Each half of a storage bed's base needs a stiff backing for its upholstered wall, running in one sweep from the middle of the foot, round the corner and up the side to the headboard. Take the middle of the foot, on the steel frame's outer face, as datum: the frame runs 800 mm to the side and 2000 mm to the head, with a corner of 70 mm outside radius, is 280 mm high, and the headboard's face stands 15 mm beyond its end. Fixing tabs with 5.5 mm holes stand 2 mm proud of it, 104 mm above and below mid height, at 250 and 550 mm along the foot and at 160, 580, 1000, 1420 and 1840 mm up the side. Foam and 1 mm cloth cover the outside, and the cloth wraps every edge and is hemmed, 2 mm thick, behind. Expect knocks from knees, say 300 N; 1200 a year, left and right.

The corner settles the material. A 12 mm sheet bent to a 72 inside radius would stretch its outer face by 6 / 78 = 8%, and wood breaks long before that. So thin veneers are glued up over a form into 12 mm plywood that is born curved.

The thickness comes from the fixings: a 4.8 x 13 screw through a 2 mm tab bites 11 mm and stays inside the board. A knee between tabs 420 apart gives 300 x 420 / 4 / 6672 = 5 MPa, which is little.

The inner face lies 2 off the frame, level with the tabs, and that gap houses the hem. The board is 278 high and stops 1 short at both ends, so that the wrapped cloth finishes at the frame's 280. The fourteen 3.3 pilot holes are drilled in a jig and lie evenly about mid height. One board, turned over, therefore fits the other side.

The model, in OpenSCAD:

```openscad
// Wall board. Thin veneers, glued up round the corner over a form.
//
// The origin is at the frame's mid height, 1000 mm from the brief's datum towards the head; x runs to the side, y to the head, z up.

$fn = 96;

HALF_W = 800;  // both halves together take a 1600 x 2000 mattress (EN 1334)
HALF_L = 1000;
LEG_H = 100;
RAIL_TOP = 380;
TUBE = 20;
RAIL_BEND = 60;
BASE_H = RAIL_TOP - LEG_H;
POST_L = BASE_H - 2 * TUBE;
TAB_UP = 16;
SIDE_TAB_YS = [for (k = [-2:2]) 420 * k];
FOOT_TAB_XS = [250, 550];
TAB_DZ = POST_L / 2 - TAB_UP;
CLOTH = 1;
HEM = 2;
WALL_T = 12;
WALL_PILOT = 3.3;
HEAD_Y = 1015;
WALL_H = BASE_H - 2 * CLOTH;

eps = 0.01;

// A layer that runs along the foot, round the corner and up the side; inner and outer count from the frame.
module wall_layer(inner, outer, height, short = 0) {
    bend = RAIL_BEND + TUBE / 2;
    bend_x = HALF_W - bend;
    bend_y = -HALF_L + bend;

    linear_extrude(height = height, center = true)
        polygon(concat(
            [[short, -HALF_L - inner]],
            [for (a = [-90:1:0])
                [bend_x, bend_y] + (bend + inner) * [cos(a), sin(a)]],
            [[HALF_W + inner, HEAD_Y - short],
             [HALF_W + outer, HEAD_Y - short]],
            [for (a = [0:-1:-90])
                [bend_x, bend_y] + (bend + outer) * [cos(a), sin(a)]],
            [[short, -HALF_L - outer]]
        ));
}

module side_holes() {
    for (y = SIDE_TAB_YS, z = [-TAB_DZ, TAB_DZ])
        translate([HALF_W + HEM - eps, y, z])
            rotate([0, 90, 0])
                cylinder(d = WALL_PILOT, h = WALL_T + 2 * eps);
}

module foot_holes() {
    for (x = FOOT_TAB_XS, z = [-TAB_DZ, TAB_DZ])
        translate([x, -HALF_L - HEM + eps, z])
            rotate([90, 0, 0])
                cylinder(d = WALL_PILOT, h = WALL_T + 2 * eps);
}

module board() {
    difference() {
        wall_layer(HEM, HEM + WALL_T, WALL_H, CLOTH);
        side_holes();
        foot_holes();
    }
}

board();
```
